- A toothed pulley on the rear end of a long, thin shaft that drives a robot's tool flange. Through a thrust washer it also stops the shaft from moving forward.
- Shaft: 10 mm; its end is the datum. A 3 × 3 × 10 mm key is centred 6.5 mm from the end.
- Belt: 5 mm HTD, 9 mm wide, 28 teeth, centred 5.5 mm from the end. The motor's pulley guides the belt's rear edge; the front edge is guided here.
- In front: a tube round the shaft, turning at another speed, begins 14 mm from the end. A bronze washer, 10 × 18 × 1 mm, goes between, with 0.1 mm of play.
- Load: 1.8 N m peak at 5,200 rpm.
- Dry belt case. Fitted and removed from the rear. 400 a year.

The tube, the washer and the play leave 14 − 1 − 0.1 = 12.9 mm, so that is the pulley's length. Its front face runs against the bronze washer and locates the shaft.

In that length there is no room for a hub beside the teeth. The M4 set screw therefore goes in through the toothed face, at the bottom of a tooth space, where the belt passes over it. It stands a quarter turn from the key, bears on the shaft and only keeps the pulley from sliding; the key takes the torque.

The teeth are 11 mm wide for the 9 mm belt. The last 1.9 mm form a rim, 48 mm across, which guides the belt's front edge.

1.8 N m is a belt pull of about 80 N, so 6061-T6 is strong enough and keeps the fast shaft's end light. The blank is turned and reamed, the tooth spaces are milled and the keyway is broached.

CAD program (CadQuery, mm):

```python
"""Shaft pulley."""

import math
import cadquery as cq

LEAD = 0.3  # lead-in chamfer

SMALL_SHAFT = 10
SMALL_KEY = 3
KEYWAY_DEPTH = 1.4

BELT_PITCH = 5
PULLEY_FACE = 11
GROOVE_R, GROOVE_DEEP, GROOVE_FLANK, GROOVE_TIP = 1.65, 2.2, 6, 0.5  # the H5M groove of ISO 13050: root radius, depth, flank angle, tip radius
DRIVE_TEETH = 28


def tip_d(teeth):
    return round(teeth * BELT_PITCH / math.pi - 1.14, 1)


def rim_d(teeth):
    return round(tip_d(teeth) + 5)


def groove(teeth):
    """One tooth space, opening along x."""
    r, lean = tip_d(teeth) / 2, math.radians(GROOVE_FLANK)
    sin, cos = math.sin(lean), math.cos(lean)
    root = r - GROOVE_DEEP + GROOVE_R  # centre of the root radius
    apex, crest = root - GROOVE_R / sin, r - 0.05
    half = (crest - apex) * math.tan(lean)
    side = half + GROOVE_TIP
    tip_y = half + GROOVE_TIP / math.tan((math.pi / 2 + lean) / 2)  # centre of the tip radius
    root_x, root_y = root - GROOVE_R * sin, GROOVE_R * cos
    flank_x, flank_y = crest - GROOVE_TIP + GROOVE_TIP * sin, tip_y - GROOVE_TIP * cos
    return (
        cq.Workplane("XY")
        .moveTo(root_x, -root_y)
        .threePointArc((r - GROOVE_DEEP, 0), (root_x, root_y))
        .lineTo(flank_x, flank_y)
        .tangentArcPoint((crest, tip_y), relative=False)
        .lineTo(crest, side)
        .lineTo(r + 1, side)
        .lineTo(r + 1, -side)
        .lineTo(crest, -side)
        .lineTo(crest, -tip_y)
        .tangentArcPoint((flank_x, -flank_y), relative=False)
        .close()
    )


SHAFT_PULLEY_LONG = 12.9
SET_SCREW_D, SET_SCREW_DEEP = 4, 19

tip_r, rim_r, bore_r = tip_d(DRIVE_TEETH) / 2, rim_d(DRIVE_TEETH) / 2, SMALL_SHAFT / 2

# half section of (radius, z)
body = (
    cq.Workplane("XZ")
    .polyline([
        (bore_r + LEAD, 0),
        (tip_r - LEAD, 0),
        (tip_r, LEAD),
        (tip_r, PULLEY_FACE),
        (rim_r - LEAD, PULLEY_FACE),
        (rim_r, PULLEY_FACE + LEAD),
        (rim_r, SHAFT_PULLEY_LONG - LEAD),
        (rim_r - LEAD, SHAFT_PULLEY_LONG),
        (bore_r + LEAD, SHAFT_PULLEY_LONG),
        (bore_r, SHAFT_PULLEY_LONG - LEAD),
        (bore_r, LEAD),
    ])
    .close()
    .revolve(360, (0, 0, 0), (0, 1, 0))
)

space = groove(DRIVE_TEETH).extrude(PULLEY_FACE).val()
grooves = (
    cq.Workplane("XY")
    .polarArray(0, 0, 360, DRIVE_TEETH)
    .eachpoint(lambda loc: space.moved(loc))
)

keyway = cq.Workplane("XY").box(
    bore_r + KEYWAY_DEPTH, SMALL_KEY, SHAFT_PULLEY_LONG, centered=(False, True, False)
)

# set screw, from between the teeth into the bore
set_screw = (
    cq.Workplane("XZ", origin=(0, 22, PULLEY_FACE / 2))
    .circle(SET_SCREW_D / 2)
    .extrude(SET_SCREW_DEEP)
)

result = body.cut(grooves).cut(keyway).cut(set_screw)
```
